Inside each joint of a robot arm, two bundles of thin wires cross a round circuit board. One comes up on the joint's axis and twists as the joint turns; the other rises at the board's edge. Both need a fixed point to be tied to.

From the board's top face and centre (x, y):
- Board 1.6 mm thick. M2.5 screw into a standoff at (21.7, −3.8); a free 2.1 mm hole at (27, −7); a 9 mm wide notch on the x axis, from x = 28.5 outward.
- A nut turns on the axis: Ø30 up to 4.7 mm high, then a 16 mm hexagon up to 7 mm. The first bundle comes out of its 10 mm bore.
- Free height 16 mm, free radius 33.4 mm.
- Pull on a bundle: 10 N.
- Live terminals are close by.

1,800 a year.

Live terminals and 1,800 a year point to a moulding. The material is PA6-GF30: tough enough for tied wires, and stiff enough to hold them off the nut. One piece serves both bundles.

A Ø8 post stands on the board's screw. The screw's head sinks into it onto a 2 mm floor, so an 8 mm screw is long enough. A 2 mm peg in the free hole stops the holder from turning, and a rib joins post and peg.

From the post a 3.5 mm thick arm runs both ways, 11 mm above the board and so over the turning nut. Two tie bars of 2.5 × 2.3 mm hang from it. One hangs beside the axis and ends 0.7 mm above the nut. The other hangs over the notch and ends 1 mm above the board, so a tie passes round it. With 10 N at 5 mm above the board, the long bar sees 10 × 6 / 2.2 = 27 MPa.

The arm's thickness and the glass fibre keep the short bar off the nut. A pull of 10 N down the axis acts 17.7 mm from the post. An arm 2.5 mm thick would see 10 × 17.7 / 4.9 = 36 MPa. In plain PA6 that has taken up moisture, with a modulus of about 1,000 MPa, its bar would sink by 10 × 17.7³ / (3 × 1,000 × 6) = 3 mm. It has 0.7 mm, so bar and tie would rub on the turning nut. At 3.5 mm thick the arm sees 10 × 17.7 / 9.7 = 18 MPa, and in PA6-GF30, with about 5,500 MPa, the bar sinks by 10 × 17.7³ / (3 × 5,500 × 16) = 0.2 mm. The arm ends 14.5 mm above the board, within the free 16 mm.

Bars and rib have 0.6° of draft and the post tapers, so the piece leaves the mould.

The part in build123d (millimetres):

```python
"""Cable holder. A post on one of the board's screws and a peg, with a tie bar that holds the wires on the axis, clear of the edge of the nut's bore, and one over the board's notch"""

import math
from build123d import *

CLEAR = {2: 2.4, 2.5: 2.9, 3: 3.4, 4: 4.5, 5: 5.5, 6: 6.6}
DRAFT = 0.6  # degrees, on mouldings
POST_R = 22
POSTS = (-10, 135, 270)
NUT_TOP = 7
BOARD_T = 1.6
HOLDER_H, HOLDER_ARM, HOLDER_T, HOLDER_POST, HOLDER_FLOOR, HOLDER_PEG = 14.5, 3.5, 2.5, 8, 2, (27, -7)  # in PA6-GF30 an arm this thick keeps its bar off the turning nut
PORT_TIE, TIE_BAR_Y = 30.75, -3.8  # the tie bars stand beside the axis and over the board's notch
UP = (Align.CENTER, Align.CENTER, Align.MIN)
DOWN = (Align.CENTER, Align.CENTER, Align.MAX)


def polar(r, angle):
    return r * math.cos(math.radians(angle)), r * math.sin(math.radians(angle))


def holes(places, d, depth):
    with Locations(*places):
        Cylinder(d / 2, depth, align=DOWN, mode=Mode.SUBTRACT)


(x, y), under = polar(POST_R, POSTS[0]), HOLDER_H - HOLDER_ARM
with BuildPart() as part:
    with BuildSketch(Plane.XY.offset(under)):
        with Locations((x, y)):
            Circle(HOLDER_POST / 2)
        with Locations(HOLDER_PEG):
            Circle(2)
        with Locations((0, TIE_BAR_Y)):
            Polygon((-1.5, 1.4), (-1.5, -2.6), (x, -3.5), (PORT_TIE + 1.5, -1.4), (PORT_TIE + 1.5, 1.4), align=None)
    extrude(amount=HOLDER_ARM)
    for across, foot in ((0, NUT_TOP + 0.7), (PORT_TIE, 1)):
        with BuildSketch(Plane.XY.offset(under)):
            with Locations((across, TIE_BAR_Y)):
                Rectangle(HOLDER_T, 2.3)
        extrude(amount=foot - under, taper=DRAFT)
    with Locations((x, y)):
        Cone(HOLDER_POST / 2 - 0.2, HOLDER_POST / 2, under, align=UP)
    with BuildSketch(Plane.XY.offset(under)):
        SlotCenterPoint((Vector(x, y) + Vector(HOLDER_PEG)) / 2, HOLDER_PEG, HOLDER_T)
    extrude(amount=-under, taper=DRAFT)
    with Locations(HOLDER_PEG):
        Cylinder(1, BOARD_T, align=DOWN)
    with Locations((x, y, HOLDER_FLOOR)):
        Cone(2.5, 2.7, HOLDER_H - HOLDER_FLOOR, align=UP, mode=Mode.SUBTRACT)
    holes([Pos(x, y, HOLDER_H)], CLEAR[2.5], HOLDER_H)

result = part.part
```
